In a ball screw's nut block, two bent tubes carry the balls back from the end of each circuit to its start. They sit in slots in the block's underside and must be kept pressed home.

- The seat is the floor of a cross-shaped recess, 1.9 mm deep in the underside, whose walls leave 0.3 mm round the clamp. From its centre, the tubes cross the line of travel at 7.5 mm either way, at about 41 degrees to the crosswise direction.
- The tubes are 2.9 mm across, thin-walled, and stand 0.25 mm proud of the seat.
- Two M2.5 threads lie 10.5 mm to either side of the centre, square to the travel.
- A fixed floor passes 2.9 mm below the seat. Screw heads are 1.4 mm high.
- Press each tube with a few tens of newtons, without denting it.
- Greasy, with constant vibration from passing balls. One per block, 10,000 a year.

Tubes held by a rigid plate would either be crushed or left loose by a small error in height. I let the plate be the spring: a flat cross of hard 301 strip, 0.4 mm thick. Two arms take the screws, and the other two lie over the tubes and bend by the 0.25 mm that these stand proud. By estimate that gives about 20 N on each, still to be tested.

The arms are 6 mm wide. Radii of 4 mm in the inner corners spread the stress where the arms bend. The ends are round, and the holes are 2.9 mm for M2.5. The screws have no washer, so threadlocker keeps them tight against the vibration.

Under the seat there are 2.9 mm. Strip and screw head take 0.4 + 1.4 = 1.8, so 1.1 mm remains over the floor. One part holds both tubes, and it needs no bend: the strip is pierced and blanked, then tumbled so that no burr faces the tubes.

CAD program (build123d, mm):

```python
"""Tube clamp. x runs across the travel, y along it; the face at z = CLAMP_T lies toward the seat."""

from build123d import *

CLEAR = {2.5: 2.9, 3: 3.4, 5: 5.5}  # ISO 273 medium
LEAD = 6
CIRCUIT_PITCH = 2.5 * LEAD  # two circuits, one in each start
CLAMP_T, CLAMP_W, CLAMP_R, CLAMP_PITCH = 0.4, 6, 4, 21
SIDES = (-1, 1)
CLAMP_HOLES = [(side * CLAMP_PITCH / 2, 0) for side in SIDES]


def clamp_outline(play=0):
    """A cross: two arms take the screws, and two press on the tubes."""
    with BuildSketch() as cross:
        SlotCenterToCenter(CLAMP_PITCH, CLAMP_W + 2 * play)
        SlotCenterToCenter(CIRCUIT_PITCH, CLAMP_W + 2 * play, rotation=90)
        fillet(cross.vertices().sort_by_distance((0, 0, 0))[:4], CLAMP_R - play)
    return cross.sketch


with BuildPart() as clamp:
    extrude(clamp_outline(), amount=CLAMP_T)
    with Locations(*CLAMP_HOLES):
        Hole(CLEAR[2.5] / 2)

result = clamp.part
```
